- Small piece on a servo that holds a drone's parachute lid shut and frees it when turned.
- Servo output: 5 mm shaft with a flat 2 mm from its centre, turning 160°; 0.1 N m rated. An M3 screw with a 7 mm washer holds the piece on.
- The lid's top edge lies 10 mm below the shaft's axis. Shut: overlap the lid by at least 4 mm. Open: clear it by at least 3 mm, and still clear it as it swings out: the lid is hinged at its foot, and its top edge rises 3.5 mm on its way past this piece.
- The lid pushes outward with 15 N at this point.
- It must never catch on the lid as it turns, even wet or cold.
- One per drone, 36 a year.

An eccentric disc meets both positions with no corner that could catch. It is 21 mm across, with its centre 5.5 mm from the shaft.

Shut, it reaches 16 mm below the axis and covers the lid's edge by 5 to 6 mm. After 160° its lowest point is 10.5 - 5.5 × cos 20° = 5.3 mm below the axis, which clears the edge by 4.7 mm. As the lid swings out past the disc, its edge rises 3.5 mm, and only about 1 mm is left. So on each drone the lid must be swung past the open cam by hand before the first flight.

Friction decides whether the servo can free it: 15 N × 0.3 × 16 mm = 0.07 N m, within the rated 0.1.

The cam is laser-cut from 2 mm 6061 and left bare, since this alloy hardly corrodes in the rain and so won't stick to the lid. The hole is cut in the same pass, with 0.05 mm of room all round and a flat that carries the torque. The flat faces away from the disc's centre, where 2.9 mm of metal remains, and the washer is covered on all sides.

The model, in CadQuery:

```python
"""Latch cam. An eccentric disc on the servo's flat; it lies over the lid's rim until it is turned up."""

import cadquery as cq

LATCH_D = 21
LATCH_THROW = 5.5
CAM_T, CAM_SHAFT, CAM_FLAT = 2, 5, 2

shaft = (
    cq.Workplane("XY")
    .circle(CAM_SHAFT / 2 + 0.05)
    .extrude(CAM_T)
    .cut(
        cq.Workplane("XY", origin=(0, CAM_FLAT + 0.05, 0))
        .box(CAM_SHAFT, CAM_SHAFT, CAM_T, centered=(True, False, False))
    )
)

cam = (
    cq.Workplane("XY")
    .moveTo(0, -LATCH_THROW)
    .circle(LATCH_D / 2)
    .extrude(CAM_T)
    .cut(shaft)
)

result = cam
```
